Body at the end of an underwater vehicle's boom. It joins boom, fins and rudder, and continues the hull's outline.

Datum: the boom's axis at the front joint; x aft, z up.
- Boom tube: 79 mm outside, 72 mm bore, rising 15°, ending 171 mm along its axis. Four M4 threads, 45 mm before its end.
- Hull shells: 130 mm across, 4 mm thick, overlapping forward of x 0.
- Fin spar, 46 × 10 mm, crosses at x 218, z 95.5. Fins begin 83 mm to each side.
- Rudder shaft: 15.9 mm, upright at x 297. Its lower bush needs a 20 mm seat at z 111.5; its upper bush sits in a head that stands on this part at z 255.5.
- Servo, 60 × 30 × 50 mm, under the shaft, its base at z 40.5.
- Antenna, 16 mm across and 60 mm long, upright at x 264, its base at z 219.5. Its lead comes from below.
- Two 10 mm pushrods for the elevator run from the tube's bore out through the rear, about 23 mm to each side, and leave it at about z 81.
- A cap closes the rear at x 326.
- Load: 880 N vertically at x 341.
- Flooded, 200 m. 12 a year.

So many directions meet here that one printed piece replaces a stack of brackets. PA12 powder needs no mould at 12 a year.

The block is a flooded shell with a 4.5 mm wall, so depth doesn't load it. The rudder's pedestal flares out of its back, and short fin roots grow from its sides.

The tube sits 93 mm deep in a socket with a wall of about 6 mm, braced by two 6 mm frames. The load acts 221 mm behind the socket's middle: 194 N m. Spread along the socket, that presses the nylon with at most 1.8 MPa. Four deep counterbores take the screws into the tube.

The spar slides through a closed sleeve with 0.15 mm of play all round. The lower bush's seat has a groove, so that the bush snaps in. The rear is open, and the servo goes in that way. A 22 mm spigot in front goes under the shells. Small holes vent and drain the closed corners.

CAD program (build123d, mm):

```python
"""Tail block, in the whole vehicle's sizes: the brief's datum lies at x 1520, z 72.5."""

import math
from bisect import bisect
from collections import namedtuple
from functools import cache
from build123d import *

SKIN = 4
HULL_ROWS = [(180, 113), (262, 119.5), (430, 132), (585, 144), (665, 147), (750, 143), (815, 137.5), (850, 134), (950, 130.5), (1065, 123.5), (1115, 116), (1210, 89), (1300, 68), (1390, 65), (1600, 65)]  # station, radius
CENTRE_ROWS = [(180, -10), (262, -10), (430, -5.5), (585, -1.5), (665, -3), (750, -16), (815, -27.5), (850, -31), (950, -40), (1065, -43)]  # station, height: the back runs straight to the shoulder
X_JOINT = 830
X_TAIL = 1520
X_SWEEP, BOOM_X, BOOM_Z, BOOM_ANGLE = 950, 1115, -36, 15  # the centre line bends from X_SWEEP into the boom's axis
SCREW_EDGE = 9
SHELL_ANGLES = (12, 90, 168)
REAR_ANGLES = (12, 90, 150)
TAIL_ROWS = [(X_TAIL, 65, 5.2, 139.8, 72.5, 2), (1565, 65, 17, 155, 85, 2.05), (1620, 65, 32, 175, 100, 2.3), (1700, 63, 55, 190, 121, 2.7), (1780, 57, 80, 194, 140, 2.8),
             (1846, 49, 104, 190, 152, 2.8), (1880, 43, 119, 187, 158, 2.6), (1900, 35, 131, 184, 160, 2.3), (1912, 24, 143, 178, 161, 2)]  # x, half width, bottom, top, widest line, fullness of the back
X_TAIL_END = 1846
TAIL_SPIGOT = 22
TAIL_BORE_R = 54
TAIL_WALL = 4.5
TAIL_RIB = 6
FIN_Z, FIN_APEX, FIN_TRAIL, FIN_SWEEP, FIN_ROOT, FIN_TIP, FIN_THICK, FIN_DROOP = 168, 1562, (1830, 1811), 29, 83, 330, (25, 13), 20  # pairs: at the root, at the tip
SPAR_X = 1738
SPAR_HALF = 235
SPAR_ROOT_W = 46
SPAR_TIP_W = 26
SPAR_T = 10
HINGE_Y = (92, 228)
LUG_T = 12
PEDESTAL_ROWS = [(138, 1534, 1820, 88), (165, 1580, 1834, 94), (185, 1608, 1842, 76), (205, 1632, 1844, 57), (240, 1670, 1846, 42), (290, 1720, 1856, 34), (328, 1754, 1866, 28)]  # z, leading edge, trailing edge, thickness
PEDESTAL_ROOM = [(158, 1610, 1790, 66), (185, 1624, 1796, 60), (205, 1646, 1800, 45), (240, 1682, 1806, 32), (290, 1730, 1816, 24), (318, 1752, 1822, 20)]
HEAD_SCREW_X = 1840
RUDDER_X = 1817
LOWER_BUSH_Z = 184
ANTENNA_X, ANTENNA_D, ANTENNA_Z = 1784, 16, (292, 352)
SHAFT_D = 15.9
BUSH_SEAT = 20
BUSH_LENGTH = 11.5
BUSH_FLANGE = (25, 2)
BARB_D, BARB_AT = 20.7, 8  # it snaps into a groove of the sintered seat
SERVO = (60, 30, 50)
SERVO_Z = 113
SERVO_AHEAD = 15
SERVO_SCREW = 18
SERVO_PAD = 8
REAR_SCREW_S = 8
BOOM_D = 80
BOOM_WALL = 4
BOOM_SEAT = 79
BOOM_SPAN = (6, 590)
TAIL_SOCKET_S = 497
TAIL_SCREW_S = 545
TAIL_SCREW_SEAT = 51.2
PORT_THREAD = (11.11, 1.27)  # 7/16-20 UNF
PITCH = {2: 0.4, 3: 0.5, 4: 0.7, 5: 0.8, 6: 1, 8: 1.25, 10: 1.5, 12: 1.75, PORT_THREAD[0]: PORT_THREAD[1]}
X, Y, Z = Vector(1, 0, 0), Vector(0, 1, 0), Vector(0, 0, 1)
UP = (Align.CENTER, Align.CENTER, Align.MIN)
SIDES = (-1, 1)  # port, starboard
BOOM = Pos(BOOM_X, 0, BOOM_Z) * Rot(0, -BOOM_ANGLE, 0)  # x along the boom's axis, from a point 419.3 ahead of the brief's datum
ALONG = Location(Plane.YZ)  # lays a piece's z along x, its x along y
BOOM_WAY = Vector(math.cos(math.radians(BOOM_ANGLE)), 0, math.sin(math.radians(BOOM_ANGLE)))
Bore = namedtuple("Bore", "at along d depth kind sink seat lead point", defaults=("drill", 0, None, 0, False))


def facing(at, way, x_dir=None):
    """A place whose z points that way."""
    return Location(Plane(origin=Vector(at), x_dir=x_dir, z_dir=Vector(way)))


def spot(place, x=0, y=0, z=0):
    return (place * Pos(x, y, z)).position


def way_of(place, x=0, y=0, z=1):
    return spot(place, x, y, z) - place.position


def polar(radius, angle):
    return radius * math.cos(math.radians(angle)), radius * math.sin(math.radians(angle))


def tap_drill(hole):
    """Size and depth of the drill that goes before the tap."""
    return round((hole.d - PITCH[hole.d]) * 20) / 20, hole.depth + 1.6 * PITCH[hole.d]


def drill(holes):
    """Cuts the holes into the piece that is being built."""
    for hole in holes:
        r, mouth = hole.d / 2, max(hole.d, hole.sink, hole.seat[0] if hole.seat else 0) / 2
        side = [(mouth, -hole.lead)]
        if hole.seat:
            side += [(mouth, hole.seat[1]), (r, hole.seat[1])]
        elif hole.sink:
            side += [(mouth, 0)] * bool(hole.lead) + [(r, mouth - r)]
        side.append((r, hole.depth))
        if hole.kind == "tap":
            core, depth = tap_drill(hole)
            side += [(core / 2, hole.depth), (core / 2, depth)]
        elif hole.kind == "blind ream":
            side += [(r - 0.1, hole.depth), (r - 0.1, hole.depth + 0.8)]
        place = Plane(origin=Vector(hole.at), z_dir=Vector(hole.along))
        outline = Wire.make_polygon([place.from_local_coords((a, 0, b)) for a, b in [(0, -hole.lead), *side, (0, side[-1][1] + 0.6 * side[-1][0] * hole.point)]])
        revolve(Face(outline), Axis(place.origin, place.z_dir), mode=Mode.SUBTRACT)


def rounded(corners):
    """A flat face through (x, y) or (x, y, radius) corners."""
    with BuildSketch() as sketch:
        with BuildLine():
            Polyline(*[c[:2] for c in corners], close=True)
        make_face()
        for c in corners:
            if len(c) > 2:
                fillet(sketch.vertices().sort_by_distance((c[0], c[1], 0))[0], c[2])
    face = sketch.face()
    return face if face.normal_at().Z > 0 else -face


def smooth(rows, x):
    """The row at x, on curves that pass through the given rows and never overshoot them."""
    rates = [[(v - u) / (b[0] - a[0]) for u, v in zip(a, b)] for a, b in zip(rows, rows[1:])]
    slopes = [rates[0], *([2 * p * q / (p + q) if p * q > 0 else 0 for p, q in zip(a, b)] for a, b in zip(rates, rates[1:])), rates[-1]]
    k = min(max(bisect([row[0] for row in rows], x) - 1, 0), len(rows) - 2)
    h = rows[k + 1][0] - rows[k][0]
    t = (x - rows[k][0]) / h
    return [(1 + 2 * t) * (1 - t) ** 2 * a + t * (1 - t) ** 2 * h * p + t * t * (3 - 2 * t) * b + t * t * (t - 1) * h * q
            for a, b, p, q in zip(rows[k], rows[k + 1], slopes[k], slopes[k + 1])]


def spaced(start, end, step):
    count = max(math.ceil(abs(end - start) / step - 1e-9), 1)
    return [start + (end - start) * k / count for k in range(count + 1)]


def rate(rows, x, k=1):
    return smooth(rows, x + 0.5)[k] - smooth(rows, x - 0.5)[k]


def hull_section(x, wall=0.0):
    """Centre height, tilt and radius of the hull's round section at a station, wall inside the skin."""
    rise, run = math.tan(math.radians(BOOM_ANGLE)), BOOM_X - X_SWEEP
    t, ahead = min(max((x - X_SWEEP) / run, 0), 1), smooth(CENTRE_ROWS, min(x, X_SWEEP))[1]
    bent = t * t * (3 - 2 * t)
    centre = ahead + bent * (BOOM_Z - ahead) + t * (1 - t) * run * ((1 - t) * rate(CENTRE_ROWS, X_SWEEP) - t * rise) + max(x - BOOM_X, 0) * rise
    return centre, BOOM_ANGLE * bent, smooth(HULL_ROWS, x)[1] - wall * math.hypot(1, rate(HULL_ROWS, x))


def hull_r(x, wall=0.0):
    return hull_section(x, wall)[2]


def boom_r(s, wall=0.0):
    return hull_r(BOOM_X + s * BOOM_WAY.X, wall)


def skin_at(x, angle):
    """A place on the skin, its z pointing out; angle from the top seam toward starboard."""
    def point(station, turn_by):
        centre, tilt, r = hull_section(station)
        return spot(Pos(station, 0, centre) * Rot(0, -tilt, 0) * Rot(-turn_by, 0, 0), z=r)
    return facing(point(x, angle), (point(x + 1, angle) - point(x - 1, angle)).cross(point(x, angle + 0.5) - point(x, angle - 0.5)))


def slab(x=(-10, 2000), y=(-400, 400), z=(-200, 600)):
    """All that lies within these bounds."""
    (x0, x1), (y0, y1), (z0, z1) = sorted(x), sorted(y), sorted(z)
    return Solid.make_box(x1 - x0, y1 - y0, z1 - z0, Plane((x0, y0, z0)))


def fairing(rows, start, end, wall=0.0, step=12):
    """A smooth body through rows of (x, half width, bottom, top, widest line, fullness of the back)."""
    wires = []
    for x in spaced(start, end, step):
        row, ahead, behind = smooth(rows, x), smooth(rows, x - 0.5), smooth(rows, x + 0.5)
        half, bottom, top = (row[k] + way * wall * math.hypot(1, behind[k] - ahead[k]) for k, way in ((1, -1), (2, 1), (3, -1)))
        points = []
        for k in range(32):
            c, s = polar(1, k * 360 / 32 - 90)
            n, high = (row[5], top - row[4]) if s > 0 else (2, row[4] - bottom)
            reach = (abs(c) ** n + abs(s) ** n) ** (-1 / n)
            points.append(Vector(x, half * reach * c, row[4] + high * reach * s))
        wires.append(Wire([Edge.make_spline(points, periodic=True, parameters=list(range(33)))]))
    return Solid.make_loft(wires)


def foil(lead, trail, thick, place, full=0.0):
    """A symmetric NACA section with a blunt trailing edge; place(x, across) gives its points, and full swells its rear."""
    side = []
    for k in range(1, 13):
        u = (k / 12) ** 2
        side.append((lead + u * (trail - lead), thick / 2 * abs(2.969 * u ** 0.5 - 1.26 * u - 3.516 * u ** 2 + 2.843 * u ** 3 - 1.036 * u ** 4) ** (1 - full * u) + u * u))
    points = [Vector(place(x, w)) for x, w in [*side[::-1], (lead, 0), *((x, -w) for x, w in side)]]
    return Wire([Edge.make_spline(points, parameters=list(range(25))), Edge.make_line(points[-1], points[0])])


def blade(rows, step=9, full=0.0):
    """An upright fin through rows of (height, leading edge, trailing edge, thickness)."""
    runs = [0]
    for a, b in zip(rows, rows[1:]):
        runs.append(runs[-1] + math.hypot(b[0] - a[0], b[1] - a[1]))
    even = [smooth([(run, *row) for run, row in zip(runs, rows)], s)[1:] for s in spaced(0, runs[-1], step)]
    return Solid.make_loft([foil(lead, trail, thick, lambda x, w: (x, w, z), full) for z, lead, trail, thick in even])


def round_bar(d, place, start, end):
    """A round bar along the z of a place."""
    return Solid.make_cylinder(d / 2, end - start, Plane(place * Pos(0, 0, start)))


def shell_screws(x, side, angles=SHELL_ANGLES):
    return [skin_at(x, side * angle) for angle in angles]


def aft_shell_screws(side):
    rear = BOOM_X + (REAR_SCREW_S * BOOM_WAY.X)
    return shell_screws(X_JOINT + SCREW_EDGE, side) + shell_screws(rear, side, REAR_ANGLES) + [
        skin_at(X_TAIL - TAIL_SPIGOT / 2 + boom_r(400) * math.cos(math.radians(angle)) * BOOM_WAY.Z, side * angle) for angle in (45, 135)]


def under(places, d, depth, kind="drill", below=0.0, **words):
    """Holes in line with screws at these places, starting so far below their heads."""
    return [Bore(spot(place, z=-below), -way_of(place), d, depth, kind, **words) for place in places]


def fin_foil(y, droop=0):
    """droop: how far its nose bends down, into the boom's back."""
    share, lead = max(abs(y) - FIN_ROOT, 0) / (FIN_TIP - FIN_ROOT), FIN_APEX + abs(y) * math.tan(math.radians(FIN_SWEEP))
    trail, thick = (root + (tip - root) * share for root, tip in (FIN_TRAIL, FIN_THICK))
    return foil(lead, trail, thick, lambda x, w: (x, y, FIN_Z + w - droop * ((trail - x) / (trail - lead)) ** 4))


def spar_corners(play=0.0):
    """It carries 36 N m a side, with 47 MPa."""
    half = [(SPAR_ROOT_W / 2 + play, HINGE_Y[0] + LUG_T), (SPAR_TIP_W / 2 + play, SPAR_HALF + 2 * play, 6)]
    right = [(c[0], -c[1], *c[2:]) for c in half[::-1]] + half
    return right + [(-c[0], *c[1:]) for c in right[::-1]]


@cache
def spar_room():
    return Solid.extrude(Pos(SPAR_X, 0, FIN_Z - SPAR_T / 2 - 0.15) * rounded(spar_corners(0.15)), Z * (SPAR_T + 0.3))


def bush_seat(at, way):
    return [Bore(at, way, BUSH_SEAT, BARB_AT, sink=BUSH_SEAT + 1.2), Bore(Vector(at) + way * (BARB_AT - 0.3), way, BARB_D + 0.5, BUSH_LENGTH - BARB_AT + 0.8)]


TAIL_SCREWS = [BOOM * Pos(TAIL_SCREW_S, 0, 0) * Rot(angle, 0, 0) * Pos(0, 0, TAIL_SCREW_SEAT) for angle in (-150, -90, 90, 150)]
TAIL_CAP_SCREWS = [facing((X_TAIL_END + 5, side * 36, 139), X, (0, side, -0.4)) for side in SIDES]
HEAD_SEAT = PEDESTAL_ROWS[-1][0]
SERVO_AT = Pos(RUDDER_X, 0, SERVO_Z)
SERVO_HOLES = [(side * SERVO_SCREW - SERVO_AHEAD, 0) for side in SIDES]
SERVO_SCREWS = [SERVO_AT * facing((*at, -SERVO_PAD), -Z) for at in SERVO_HOLES]


def tail_room():
    """The flooded inside of tail block and pedestal, less the boom's socket with its two frames, the spar's sleeve, the rudder's tube and the bosses"""
    socket, end, boom = TAIL_SOCKET_S, BOOM_SPAN[1], BOOM * ALONG
    with BuildPart() as room:
        add(fairing(TAIL_ROWS, X_TAIL + 8, X_TAIL_END + 8, TAIL_WALL))
        add(blade(PEDESTAL_ROOM, 14))
        for solid in [round_bar(BOOM_SEAT + 2 * TAIL_RIB, boom, socket + 1, end + 4), *[round_bar(140, boom, s, s + TAIL_RIB) for s in (socket, end - 2 * TAIL_RIB)],
                      *[round_bar(17, place, -8, 30) for place in TAIL_SCREWS], *[round_bar(17, place * Pos(2, 0, 0), -21, 5) for place in TAIL_CAP_SCREWS],
                      slab(beside([SPAR_X], SPAR_ROOT_W / 2 + TAIL_RIB), z=beside([FIN_Z], SPAR_T)), round_bar(BUSH_FLANGE[0] + 3, Pos(RUDDER_X, 0, 0), LOWER_BUSH_Z, HEAD_SEAT),
                      slab((ANTENNA_X - 60, RUDDER_X), z=(ANTENNA_Z[0] - TAIL_WALL, HEAD_SEAT)), slab(beside([RUDDER_X - SERVO_AHEAD], SERVO[0] / 2), beside([0], SERVO[1] / 2 - 2), (0, SERVO_Z))]:
            add(solid, mode=Mode.SUBTRACT)
    return room.part


@cache
def make_tail_block():
    """End of the boom: a ribbed shell with the fins' roots and the rudder's pedestal, which flares into its back."""
    room, boom = tail_room(), BOOM * ALONG
    with BuildPart() as block:
        add(fairing(TAIL_ROWS, X_TAIL, X_TAIL_END))
        add(blade(PEDESTAL_ROWS, full=0.55))
        for side in SIDES:
            add(Solid.make_loft([fin_foil(side * 20, FIN_DROOP), fin_foil(side * FIN_ROOT)]))
        add(round_bar(2 * boom_r(400, SKIN + 0.2), boom, 360, 450) & slab((X_TAIL - TAIL_SPIGOT, X_TAIL + 4)))
        with Locations((RUDDER_X, 0, HEAD_SEAT)):
            Cylinder(11, 8, align=UP)
        add(room, mode=Mode.SUBTRACT)
        with Locations(boom * Pos(0, 0, 300)):
            Cylinder(TAIL_BORE_R, TAIL_SOCKET_S - 310, align=UP, mode=Mode.SUBTRACT)
            Cylinder(BOOM_SEAT / 2 + 0.15, BOOM_SPAN[1] - 300, align=UP, mode=Mode.SUBTRACT)
            Cylinder(BOOM_D / 2 - BOOM_WALL, BOOM_SPAN[1] - 294, align=UP, mode=Mode.SUBTRACT)
        with Locations(boom * Pos(0, 0, TAIL_SOCKET_S - 1)):
            Cone(BOOM_SEAT / 2 + 3, BOOM_SEAT / 2 - 1, 4, align=UP, mode=Mode.SUBTRACT)
        add(spar_room(), mode=Mode.SUBTRACT)
        drill([*bush_seat((RUDDER_X, 0, LOWER_BUSH_Z), Z), Bore((RUDDER_X, 0, LOWER_BUSH_Z), Z, SHAFT_D + 1.1, 200), Bore((HEAD_SCREW_X, 0, HEAD_SEAT), -Z, 3.3, 16),
               Bore((ANTENNA_X, 0, HEAD_SEAT), -Z, 7, 46, seat=(ANTENNA_D + 0.3, HEAD_SEAT - ANTENNA_Z[0])),
               *[Bore(spot(BOOM, TAIL_SOCKET_S - 1, 0, side * 53), BOOM_WAY, 9, BOOM_SPAN[1] - TAIL_SOCKET_S) for side in SIDES],
               Bore((ANTENNA_X - 24, 0, ANTENNA_Z[0] - 2 * TAIL_WALL), Y, 5, 20)])  # vents and drains of the frames and the pedestal
        drill(under(TAIL_SCREWS, 4.6, 32, below=-20, seat=(10, 20)))
        drill(under(SERVO_SCREWS, 4.6, 30 + SERVO_PAD, below=-30, seat=(10, 30)))
        drill(under(TAIL_CAP_SCREWS, 3.3, 14, below=5))
        drill(under([place for side in SIDES for place in aft_shell_screws(side)[6:]], 6, 10, below=SKIN - 0.5))
    return block.part


def beside(feet, by):
    return [z + side * by for z in feet for side in SIDES]


result = make_tail_block()
```
